- Tiny gold jet on a toy robot's chest, ornament only.
- Sits on one stud of 4.84 mm, 1.7 mm high. Datum: the stud's axis, on the chest surface.
- Other pieces surround it and leave 4.1 mm from the axis on all four sides, near the surface.
- It should look hollow from the front.
- Small fingers press it on and pull it off, so it needs something to hold, and no sharp end.
- Make 60,000 a year.

The neighbours allow a radius of 4.1 mm, so the foot is 7.8 mm across and has 0.2 mm to spare all round. Its socket is 4.8 mm wide, a press fit on the stud, and 2.0 mm deep.

Above the foot a slim cone rises to 8 mm, from 5.2 mm down to 3.6 mm across. That gives fingers something to pull, and ends in a flat rim instead of a point. The bore is 1.6 mm at the mouth and 4.6 mm deep, enough to look open, and it leaves a 1 mm rim. Between bore and socket 1.4 mm of material remains.

All surfaces outside taper one way, so an ABS moulding parted at the underside needs no slides. It is then metallised gold.

CAD program (CadQuery, mm):

```python
"""Nozzle gold."""

import cadquery as cq

BEAM = 7.8  # the foot is this wide at the chest
HALF = BEAM / 2
STUD_HOLE = 4.8
SOCKET = 2.0


def turned(profile):
    """A body of revolution about Z, from (radius, z) corners."""
    return cq.Workplane("XZ").polyline(profile).close().revolve(360, (0, 0, 0), (0, 1, 0))


def sockets(points):
    return cq.Workplane("XY").pushPoints(points).circle(STUD_HOLE / 2).extrude(SOCKET)


part = turned([(0, 0), (HALF, 0), (HALF - 0.1, 2.6), (2.6, 3.6), (1.8, 8), (0.8, 8), (0.7, 3.4), (0, 3.4)])
part = part.cut(sockets([(0, 0)]))

result = part
```
